- Sits in a robot joint, on a motor shaft of Ø17.01 that turns at up to 3,000 rpm.
- On one side is the inner ring of a 6803 ball bearing, whose face reaches from Ø17 to Ø19.9. The bearing's outer ring, which stands still, begins at Ø20.4.
- On the other side, 2 mm away, is the flat face of the gear's wave generator, which turns with the shaft.
- When the load drives the gear, the wave generator pushes toward the bearing with up to 107 N. The part must pass this on to the inner ring alone, so that the wave generator can't creep along the shaft.
- It runs in gear grease.
- 600 a year.

The thrust has to cross a 2 mm gap without touching anything that stands still, so the part is a plain ring, 2 mm thick.

Its outside is Ø19.8. That stays within the inner ring's face and leaves 0.3 mm all round to the outer ring. The bore is Ø17.1, which slides over the Ø17.01 shaft with 0.09 mm of play: the ring is shut in between its neighbours and needs no grip of its own.

The end face measures 0.785 x (19.8² − 17.1²) = 78 mm², so 107 N press on it with less than 2 MPa, even where the bearing's rounded edge takes away some of the contact. Strength therefore doesn't decide the material. I take C45 steel, which keeps its thickness under the repeated thrust.

At 600 a year the ring is turned, bored and parted off bar. The parted side is faced afterwards, because both faces must lie flat. Tumbling breaks the edges.

The model, in build123d:

```python
"""Thrust ring. When the load drives the gear, the wave generator pushes out of its cup: this ring passes that thrust to the front bearing."""

from build123d import *

BEARING_W = 5
THRUST_RING = (19.8, 17.1)  # between the front bearing's inner ring and the wave generator: outside, bore
CAM_Z = (7, 15)
UP = (Align.CENTER, Align.CENTER, Align.MIN)


def rod(d, z0, z1, at=(0, 0), mode=Mode.ADD):
    with Locations((*at, z0)):
        Cylinder(d / 2, z1 - z0, align=UP, mode=mode)


def make_sleeve(outer, inner, length):
    with BuildPart() as sleeve:
        rod(outer, 0, length)
        rod(inner, 0, length, mode=Mode.SUBTRACT)
    return sleeve.part


result = make_sleeve(*THRUST_RING, CAM_Z[0] - BEARING_W)
```
